This wall closes a pipe cutter's housing and holds the rear clamp. Positions (across,up) in mm from the pipe's axis, seen from the infeed.

- Hood, lowered over it: inside 1104 wide, top 564, corners bevelled 78. Deck: −438.
- Pipe: 250, slightly off centre.
- Clamp: M12 (±130,−97); 10 mm dowels (±86,−136); 4 kN down.
- Head plate against its front: M10 (±390,160) (±230,370) (±110,−390).
- Tie bars, cheeks: M8 (±525,413) (0,541) (±515,−354) (±515,−410).
- Reaching the head plate: drive flange 160 (290,0); brush block, 112 radially × 152 (−273,−273); sensor nut 28 (−282,103); grease cup 28 (0,−253); nipples (±75,−180) (64,−239).
- Suction, bore 94: (370,−360).
- Hoses, 46 × 29, over the deck: −425.
- Clips: M5 (−425,−55) (−425,240) (−40,−340) (200,−220).
- Brush cover: M5 (−205,−341) (−341,−205).
- Earth studs: M5 (−297,−351) (−196,−249) (−249,−196).
- Sensor box: M4 (−495,−153) (−495,−227); gland M20 (−505,−70).
- Dusty; 60 yearly.

This wall has many openings, at 60 pieces a year, so I laser-cut it from 10 mm S235 and then drill, ream, tap and countersink the holes that need it.

The outline is 1103 mm wide and stops 0.5 mm short of the hood on each side and at the top, so the hood can be lowered over it. The foot stands on the deck, with a notch of 80 × 35 for the hoses. The pipe passes a 290 mm hole, which leaves 20 mm all round.

The clamp's two dowels carry its load in reamed holes: 4000 / (2 × 10 × 10) = 20 N/mm² of bearing pressure. The head plate behind the clamp is screwed on at six points and stiffens the wall, so 10 mm is enough.

Drive and brush block must seat on the head plate itself. Their openings are therefore larger than their flanges: 165 mm for the drive, 118 × 158 for the brushes. Nipples, cup and sensor nut get holes of 28, 36 and 45 mm.

The model, in FreeCAD:

```python
"""Rear wall."""

import math
import FreeCAD as App
import Part
from FreeCAD import Vector

BEAM_TOP = 520
RAIL_X = 515
STRIP_T = 12
RAIL_Z = BEAM_TOP + STRIP_T
GUIDE_30 = dict(w=28, h=26, waist=20.5, pitch=80, hole=9, head=14, sink=12, top=45, gap=6, wide=60, long=97.4, steel=70, holes=(40, 40), m=8, deep=10)
TOW_X = -425
CHAIN_H = 35
AXIS_Z = 1035
WALL_T = 10
HOOD_T = 3
HOUSING_W = 1110
HOUSING_TOP = 1602
BEVEL = 80
PIPE_HOLE = 290
DECK_Z = RAIL_Z + GUIDE_30["top"]
DECK_T = 20
DECK_V = DECK_Z + DECK_T - AXIS_Z
CHEEK_VS = (-354, -410)
TIE_BARS = [(-525, 413), (0, 541), (525, 413)]
FACE_SCREWS = TIE_BARS + [(s * RAIL_X, CHEEK_VS[0]) for s in (-1, 1)]
REAR_SCREWS = FACE_SCREWS + [(s * RAIL_X, CHEEK_VS[1]) for s in (-1, 1)]
CLIP_U = TOW_X
CLIP_VS = (240, -55, -350)
CABLE_WAY_W = 80
REAR_CLIPS = [(CLIP_U, CLIP_VS[1], 0), (CLIP_U, CLIP_VS[0], 0), (-40, -340, 90), (200, -220, 0)]  # u, v, angle
SPIGOT = (370, -360)
SPIGOT_BORE = 94
SENSOR_BOX = (-495, -190)
SENSOR_BOX_HOLES = 74
WALL_GLAND = (-505, -70)
JAW_SCREWS = [(-130, -97), (130, -97)]
JAW_DOWELS = [(-86, -136), (86, -136)]
DOWEL_D = 10
WALL_SCREWS = [(s * u, v) for s in (-1, 1) for u, v in ((390, 160), (230, 370), (110, -390))]
MODULE = 5
RING_TEETH = 99
PINION_TEETH = 17
PINION_U = MODULE * (RING_TEETH + PINION_TEETH) / 2
LANTERN_BOLTS = 140
FLAG_R, FLAG_ANGLE = 300, 160
GREASE_R, GREASE_ANGLES = 195, (247.5, 292.5)
NOZZLE_ANGLE = 285
DRAIN = (0, -253)
SLIP_RADII = [348 + 11 * k for k in range(8)]
BRUSH_ANGLE = 225
BRUSH_R = sum(SLIP_RADII) / len(SLIP_RADII)
BRUSH_BLOCK = (112, 120)
BRUSH_HOLES = 136
COVER_HOLES = 192
BRUSH_EARTHS = [(72, -38), (-72, -38), (-72, 38)]
METRIC = {4: (0.7, 4.5, 7, 3, 7, 3.2), 5: (0.8, 5.5, 8.5, 4, 8, 4.7), 6: (1, 6.6, 10, 5, 10, 5.2), 8: (1.25, 9, 13, 6, 13, 6.8),
          10: (1.5, 11, 16, 8, 16, 8.4), 12: (1.75, 13.5, 18, 10, 18, 10.8), 16: (2, 17.5, 24, 14, 24, 14.8),
          20: (2.5, 22, 30, 17, 30, 18), 24: (3, 26, 36, 19, 36, 21.5)}
CLEAR = {d: row[1] for d, row in METRIC.items()}
CENTRE = [(0, 0)]


def polar(r, angle):
    return r * math.cos(math.radians(angle)), r * math.sin(math.radians(angle))


def radial(r, angle):
    return App.Placement(Vector(*polar(r, angle), 0), App.Rotation(Vector(0, 0, 1), angle))


def pair(w, h):
    return [(-w / 2, -h / 2), (w / 2, h / 2)]


BRUSH_PLANE = radial(BRUSH_R, BRUSH_ANGLE)
GREASE_POINTS = [polar(GREASE_R, angle) for angle in GREASE_ANGLES]
TOOTH_POINT = polar(MODULE * RING_TEETH / 2, NOZZLE_ANGLE)
NIPPLE_POINTS = GREASE_POINTS + [TOOTH_POINT]


def round_corners(shape, r, above):
    """Fillet the upright edges that lie beyond y = above."""
    edges = [e for e in shape.Edges if e.BoundBox.ZLength > 1 and e.CenterOfMass.y > above]
    return shape.makeFillet(r, edges)


def pad(w, h, z0, z1, on, r):
    """Rectangle with corner radius r, from z0 to z1 over a plane."""
    box = Part.makeBox(w, h, z1 - z0, Vector(-w / 2, -h / 2, z0))
    return round_corners(box, r, -h).transformed(on.toMatrix())


def drill(d, z0, z1, at=CENTRE, on=App.Placement()):
    return [Part.makeCylinder(d / 2, z1 - z0, on.multVec(Vector(x, y, z0))) for x, y in at]


def countersink(m, top, bottom, at=CENTRE):
    """Holes for ISO 10642 screws, whose heads lie flush at top."""
    head, hole = 1.12 * m, CLEAR[m] / 2
    sink = head - hole
    down = Vector(0, 0, 1 if bottom > top else -1)
    tools = []
    for x, y in at:
        start = Vector(x, y, top)
        tools.append(Part.makeCone(head, hole, sink, start, down))
        tools.append(Part.makeCylinder(hole, abs(top - bottom) - sink, start + down * sink, down))
    return tools


def housing_outline(inset, foot):
    u, top = HOUSING_W / 2 - inset, HOUSING_TOP - AXIS_Z - inset
    bevel = BEVEL - inset * (1 - math.tan(math.radians(22.5)))
    side = [(u, foot), (u, top - bevel), (u - bevel, top)]
    return side + [(-x, y) for x, y in side[::-1]]


def cable_way(thickness, height):
    return Part.makeBox(CABLE_WAY_W, height + AXIS_Z, thickness, Vector(TOW_X - CABLE_WAY_W / 2, -AXIS_Z, 0))


points = [Vector(x, y, 0) for x, y in housing_outline(HOOD_T + 0.5, DECK_V)]
wall = Part.Face(Part.makePolygon(points + points[:1])).extrude(Vector(0, 0, WALL_T))
wall = round_corners(wall, HOOD_T, 0)

cuts = drill(PIPE_HOLE, 0, WALL_T)
cuts += drill(LANTERN_BOLTS + 25, 0, WALL_T, [(PINION_U, 0)])
cuts += drill(SPIGOT_BORE, 0, WALL_T, [SPIGOT])
cuts += drill(45, 0, WALL_T, [polar(FLAG_R, FLAG_ANGLE)])
cuts.append(pad(BRUSH_BLOCK[0] + 6, BRUSH_HOLES + 22, 0, WALL_T, BRUSH_PLANE, 6))
cuts += drill(5, 0, WALL_T, pair(0, COVER_HOLES) + [(x, -y) for x, y in BRUSH_EARTHS], BRUSH_PLANE)
cuts += drill(12, 0, WALL_T, JAW_SCREWS)
cuts += drill(DOWEL_D, 0, WALL_T, JAW_DOWELS)
cuts += drill(CLEAR[10], 0, WALL_T, WALL_SCREWS)
cuts += drill(5, 0, WALL_T, [clip[:2] for clip in REAR_CLIPS])
cuts += drill(4, 0, WALL_T, pair(0, SENSOR_BOX_HOLES), App.Placement(Vector(*SENSOR_BOX, 0), App.Rotation()))
cuts += drill(20, 0, WALL_T, [WALL_GLAND])
cuts += drill(28, 0, WALL_T, NIPPLE_POINTS)
cuts += drill(36, 0, WALL_T, [DRAIN])
cuts += countersink(8, 0, WALL_T, REAR_SCREWS)
cuts.append(cable_way(WALL_T, DECK_V + CHAIN_H))

result = wall.cut(cuts)
Part.show(result)
```
